Fitters step on the front end deck of a driverless carrier, and this plate is its top. It must be safe to walk on in work shoes, carry 1.2 kN on one foot, and come off with its surrounding sheet skirt for service. All distances run back from the vehicle's nose or sideways from its middle. The skirt's inner faces are 1,494 mm apart, its front inner face is at 3 mm with inner corners of 47 mm radius, and a rim closes the back at 350 mm. Two bars, 30 mm wide, support the plate along lines at 70 and 322 mm. Each has M5 threads at 230 and 690 mm on both sides of the middle. Twenty a year are wanted.

A foot between the bars is the load case. The bars leave 222 mm clear; 1.2 kN in the middle, carried by some 200 mm of width, gives 1,200 x 222 / 4 / (200 x 5² / 6) = 80 MPa in a 5 mm plate. Mild steel S235 is enough.

The plate is punched out, and the same press embosses the tread: tears 24 mm long and 1.2 mm high, slanted left and right in turn, so that a shoe finds grip in every direction. Tears that would fall on a screw are left out.

Eight countersunk M5 screws hold it flush, so nobody trips on a head. The outline is 1,494 x 347 mm with 47 mm front corners; it fills the skirt and is welded to it, and lid and skirt lift off as one hood.

CAD program (CadQuery, mm):

```python
"""Front lid, drawn about its own middle, which lies 176.5 mm behind the vehicle's nose. The front is at -y, and the underside lies on z = 0."""

import math
import cadquery as cq

CLEAR = {4: 4.5, 5: 5.5, 6: 6.6, 8: 9, 10: 11, 16: 17.5}  # ISO 273 medium clearance holes
PLATE = 8
SHEET = 3
HALF_WIDTH = 750
DECK_T = 5
RIM_T = 4
PLATE_W = HALF_WIDTH - RIM_T
TEAR = (24, 5, 1.2)  # length and width of a tear's top, and its height
TREAD_COLUMNS = 14  # on each half
TREAD_PITCH = PLATE_W / TREAD_COLUMNS
BULKHEAD_Y = 1450
BAY_Y = BULKHEAD_Y + PLATE
HOOD_Y = 1442
NOSE_Y = -1795
FASCIA_R = 50
FRONT_CHEEK_Y = -1740
RAIL, LID_SCREW_X = (30, 10), (-690, -230, 230, 690)
RAIL_Y = (FRONT_CHEEK_Y + RAIL[0] / 2, -BAY_Y - RAIL[0] / 2)
COUNTERSINK_M5 = 11.2  # ISO 10642


def tears(length, width, screws):
    """The tread pattern on a plate about the origin: x, y and angle, slanted left and right in turn. Screws keep their room."""
    columns, rows = (int(size / TREAD_PITCH + 0.1) for size in (length, width))
    pattern = [((i - (columns - 1) / 2) * TREAD_PITCH, (j - (rows - 1) / 2) * TREAD_PITCH, (45, 135)[(i + j) % 2]) for j in range(rows) for i in range(columns)]
    return [tear for tear in pattern if all(math.dist(tear[:2], screw) > TEAR[0] for screw in screws)]


def tread_plate(length, width, radius, screws):
    """Floor plate: each tear is embossed, with flanks of 45 degrees. radius rounds the two corners at -y."""
    long, wide, high = TEAR
    tear = cq.Workplane("XY").rect(long + 2 * high, wide + 2 * high).extrude(high, taper=45).val()
    tread = cq.Compound.makeCompound(
        [tear.moved(cq.Location((x, y, 0), (0, 0, 1), angle)) for x, y, angle in tears(length, width, screws)]
    )
    blank = (
        cq.Workplane("XY")
        .box(length, width, DECK_T, centered=(True, True, False))
        .edges("|Z and <Y")
        .fillet(radius)
        .faces(">Z")
        .workplane(origin=(0, 0, DECK_T))
        .pushPoints(screws)
        .cskHole(CLEAR[5], COUNTERSINK_M5, 90)
    )
    return blank.union(cq.Workplane(obj=tread).translate((0, 0, DECK_T))).cut(cq.Workplane(obj=tread))


LID_Y = (NOSE_Y + SHEET, -HOOD_Y - SHEET)
LID_SCREWS = [(x, y - sum(LID_Y) / 2) for y in RAIL_Y for x in LID_SCREW_X]

result = tread_plate(2 * (HALF_WIDTH - SHEET), LID_Y[1] - LID_Y[0], FASCIA_R - SHEET, LID_SCREWS)
```
